One end of a hoist shaft winds two 2 mm wire ropes that lift the corners of a carriage through 775 mm at about 20 mm/s. The shaft is 15 mm thick, turns at 10 rpm and ends 66 mm beyond the face of a 6002 bearing, with a frame rail 6 mm further on; a 5 mm cross pin passes through it 12 mm from that face. One rope drops to an eye 49 mm from the face, the other runs to a pulley at 47.5 mm, 716 mm away. Each rope ends in a swaged nipple and must keep two turns on at the lowest position. If the carriage jams, the ropes may pull 1,300 N together. 20 a year, outdoors under a roof.

Speed fixes the winding radius: at 10 rpm, 19 mm to the rope's middle gives 2π x 19 x 10 / 60 = 20 mm/s. It also bends the rope gently, at 19 times its own thickness.

The travel takes 775 / 119 = 6.5 turns. With two that stay on, 8.5 turns of 2 mm rope need 8.5 x 2 + 2 = 19 mm in one layer, so the lane at the shaft's end is 21 mm wide. Flanges 50 mm across keep the ropes apart, and a 3 mm hole in each outer flange anchors a nipple. The nipple at the shaft's end sweeps past the frame rail, so it may stand out 5 mm at most. The ropes' designer is asked for a nipple no longer than that once it is pressed, with the rope cut flush, which leaves 1 mm.

On a smooth floor, the lane next to the bearing doesn't keep its rope in one layer. With two turns on, the rope leaves 23 mm from the face for the pulley at 47.5 mm, so it advances 119 x 24.5 / 716 = 4.1 mm a turn, not 2. After four turns it lies at 35 mm, where the other 2.5 turns need 5 mm and find 4, and it climbs on itself. So this lane has a helical groove of 2.2 mm pitch, 0.6 mm deep in a floor 37.2 mm across, which leaves the winding radius at 19 mm. The groove leans 1.1 degrees toward the pulley, and the rope enters it within 1 degree. It has 9 turns, half of one to spare for the rope's length, and 9 x 2.2 + 2 = 21.8 mm fits this lane's 22. The groove is right-handed on this drum, which goes on the shaft's right end, seen toward the pulleys, and left-handed on the other: 10 of each a year.

A 20 mm nose touches only the bearing's inner ring. Behind it, a 30 mm hub takes the cross pin. A jam gives 1,300 N x 19 mm = 25 N m, which presses the pin on its holes with 29 MPa. That suits 6061, turned from bar with the groove cut like a thread, drilled and anodised.

CAD program (FreeCAD, mm):

```python
"""Rope drum."""

import math

import FreeCAD as App
import Part
from FreeCAD import Vector

DRUM_R = 19                        # to the middle of the rope
SHAFT_HALF = 494
BLOCK_X = 428
DRUM_PIN = 12
X = Vector(1, 0, 0)
Z = Vector(0, 0, 1)


def round_piece(points):
    """A round piece about the z axis, from half its section as (radius, z)."""
    corners = [Vector(r, 0, z) for r, z in points]
    return Part.Face(Part.makePolygon(corners + corners[:1])).revolve(Vector(0, 0, 0), Z, 360)


def holes(shape, points, d, depth, way=-Z):
    """Round holes that start at the points."""
    for p in points:
        shape = shape.cut(Part.makeCylinder(d / 2, depth, Vector(*p), way))
    return shape


def helical_groove(shape, d, pitch, turns, radius, z, start, left_hand):
    """A round groove that climbs from z; its middle runs at the radius, from so many degrees past +x."""
    helix = Part.makeHelix(pitch, pitch * turns, radius, 0, left_hand)
    side = -1 if left_hand else 1
    tangent = Vector(0, side * 2 * math.pi * radius, pitch)
    circle = Part.Wire([Part.makeCircle(d / 2, Vector(radius, 0, 0), tangent)])
    groove = Part.Wire(helix.Edges).makePipeShell([circle], True, True)
    groove.rotate(Vector(0, 0, 0), Z, side * start)
    groove.translate(Vector(0, 0, z))
    return shape.cut(groove)       # cleaning could spoil the lands between the turns


DRUM_L = SHAFT_HALF - BLOCK_X
DRUM_LANES, NIPPLE_R = ((18, 40), (42, 63)), 21
GROOVE_D, GROOVE_PITCH, GROOVE_TURNS, GROOVE_DEPTH = 2.1, 2.2, 9, 0.6      # for the 2 mm rope next to the bearing
GROOVE_START = 20                  # degrees past the nipple's hole, where the rope comes down to the floor
LANE_FLOORS = (DRUM_R - 1 + GROOVE_DEPTH, DRUM_R - 1)
LEFT_HAND = False                  # True for the drum on the shaft's left end, seen toward the pulleys
DRUM = [(7.515, 0), (10, 0), (10, 1), (15, 2), (15, 16), (25, 16), (25, DRUM_L), (7.515, DRUM_L)]

drum = round_piece(DRUM)
for (start, end), floor in zip(DRUM_LANES, LANE_FLOORS):
    drum = drum.cut(round_piece([(floor, start), (26, start), (26, end), (floor, end)]))
drum = holes(drum, [(16, 0, DRUM_PIN)], 5, 32, -X)
drum = holes(drum, [(NIPPLE_R, 0, DRUM_LANES[0][0])], 3, 3)
drum = holes(drum, [(-NIPPLE_R, 0, DRUM_L)], 3, 3)      # its nipple stands out 5 at most, to pass the frame rail
drum = drum.removeSplitter()
drum = helical_groove(drum, GROOVE_D, GROOVE_PITCH, GROOVE_TURNS, DRUM_R - 1 + GROOVE_D / 2, DRUM_LANES[0][0] + GROOVE_PITCH / 2, GROOVE_START, LEFT_HAND)

result = drum
Part.show(result)
```
